Please design the vessel of a stockpot for at least 28 litres, 300 a year. Measure from its upright axis and the underside of its base.

The lid is 347.5 mm inside, with a 7.5 mm inside shoulder radius and its top's underside at 348.5 mm. It rests on your rim with 0.75 mm of play all round. Two opposite handles have feet curved to 173 mm radius. Each takes four 5 mm rivets, 213 mm up, at 20.5 and 31.3 degrees either side of its middle.

Midway between the handles, 48 mm up, a pipe passes out from inside. It is 40.6 mm across at 178 mm from the axis, narrows outward by 4 degrees a side, and flares inward on a 6 mm radius to 55 degrees from its centreline. A tap on it puts 150 N downward at 341 mm; one handle may lift 430 N.

Stock simmers in it for hours. Keep it under 10 kg. The shop has no large press.

Copper spreads the heat and can be spun, which needs no large press. A 2 mm wall weighs 8.3 kg; 3 mm would weigh 12.4. I estimate 90 to 120 MPa round the outlet from the tap's load, against about 180 MPa for copper left hard. So there is no anneal after the last spinning stage, and the pipe is soft-soldered.

The wall swells into a collar that follows the pipe's flare and ends 179 mm from the axis, 6 mm beyond the wall. It runs into the wall on a 9 mm radius. The flare can't pull out through it, and 0.05 mm is left for solder.

The bottom corner is 8 mm inside, four thicknesses, which spins without thinning badly and wipes clean. The rim stands 344.3 mm up, where a 173 mm wall meets the lid's shoulder.

The eight rivet holes are 5.2 mm, reamed through foot and wall together so that they line up. The inside is tinned after riveting, which also covers the rivet heads.

CAD program (CadQuery, mm):

```python
"""Pot."""

from math import cos, radians, sin, sqrt, tan
import cadquery as cq


def rise(radius, inset):
    """How far into a rounded corner an edge reaches that stands off the wall by inset."""
    return sqrt(radius**2 - (radius - inset) ** 2)


HEIGHT, POT_R, POT_CORNER = 350, 173, 10
LID_CORNER = 9
POT_T, LID_T, LID_PLAY = 2, 1.5, 0.75  # each lid is sized to this play on its own pot, once both are riveted
POT_H = HEIGHT - LID_CORNER + rise(LID_CORNER - LID_T, LID_PLAY)  # the rim carries the lid's shoulder
POT_HANDLE_Z = 213
POT_FOOT = [(15.7, 5, 18), (20.5, 0, 27), (31.3, 0, 22.5)]
POT_RIVET = 5
RIVET_PLAY = 0.2
OUTLET_Z = 48
PIPE_D = 32.5
PIPE_CONE = 4
PIPE_REACH = 236
COLLAR_REACH, COLLAR_BLEND = 179, 9
FLARE_REACH = 178
FLARE_R = 6
FLARE_ANGLE = 55
SOLDER_GAP = 0.05


def rivet_angles(foot, sides=(0, 180)):
    return [side + way * angle for side in sides for way in (1, -1) for angle, *_ in foot[1:]]


def pipe_r(reach):
    return PIPE_D / 2 + (PIPE_REACH - reach) * tan(radians(PIPE_CONE))


def flare(off, reach, run):
    """Five points (radius, reach) at a distance off from the pipe's outside: its cone, the arc of its flare, and a run past it."""
    cone, turn = radians(PIPE_CONE), radians(FLARE_ANGLE)
    centre = cq.Vector(pipe_r(FLARE_REACH), FLARE_REACH) + cq.Vector(cos(cone), sin(cone)) * FLARE_R
    arc = [centre - cq.Vector(cos(a), sin(a)) * (FLARE_R - off) for a in (cone, (cone + turn) / 2, turn)]
    return [
        cq.Vector(pipe_r(reach) + off / cos(cone), reach),
        *arc,
        arc[2] + cq.Vector(sin(turn), -cos(turn)) * run,
    ]


def pot_form(inset, collar):
    """All that lies within the pot's outside (inset 0) or within its inside (inset POT_T)."""
    form = (
        cq.Workplane("XY", origin=(0, 0, inset))
        .circle(POT_R - inset)
        .extrude(POT_H)
        .faces("<Z")
        .edges()
        .fillet(POT_CORNER - inset)
    )
    if collar:
        rim, *arc, root = flare(SOLDER_GAP + POT_T - inset, COLLAR_REACH + inset, 18)
        outlet = (
            cq.Workplane(cq.Plane(origin=(0, 0, OUTLET_Z), xDir=(0, 0, 1), normal=(1, 0, 0)))
            .moveTo(0, rim.y)
            .lineTo(rim.x, rim.y)
            .lineTo(arc[0].x, arc[0].y)
            .threePointArc(arc[1], arc[2])
            .lineTo(root.x, root.y)
            .lineTo(0, root.y)
            .close()
            .revolve(360, (0, 0), (0, 1))
        )
        # the curve where the collar meets the round wall
        form = (
            form.union(outlet)
            .edges("not(%CIRCLE or %LINE)")
            .edges("<Y")
            .fillet(COLLAR_BLEND + inset)
        )
    return form


collar = True

pot = pot_form(0, collar).cut(pot_form(POT_T, collar))

rivet_hole = (
    cq.Workplane("YZ", origin=(POT_R, 0, POT_HANDLE_Z))
    .circle((POT_RIVET + RIVET_PLAY) / 2)
    .extrude(2 * POT_T, both=True)
)
for angle in rivet_angles(POT_FOOT):
    pot = pot.cut(rivet_hole.rotate((0, 0, 0), (0, 0, 1), angle))

result = pot
```
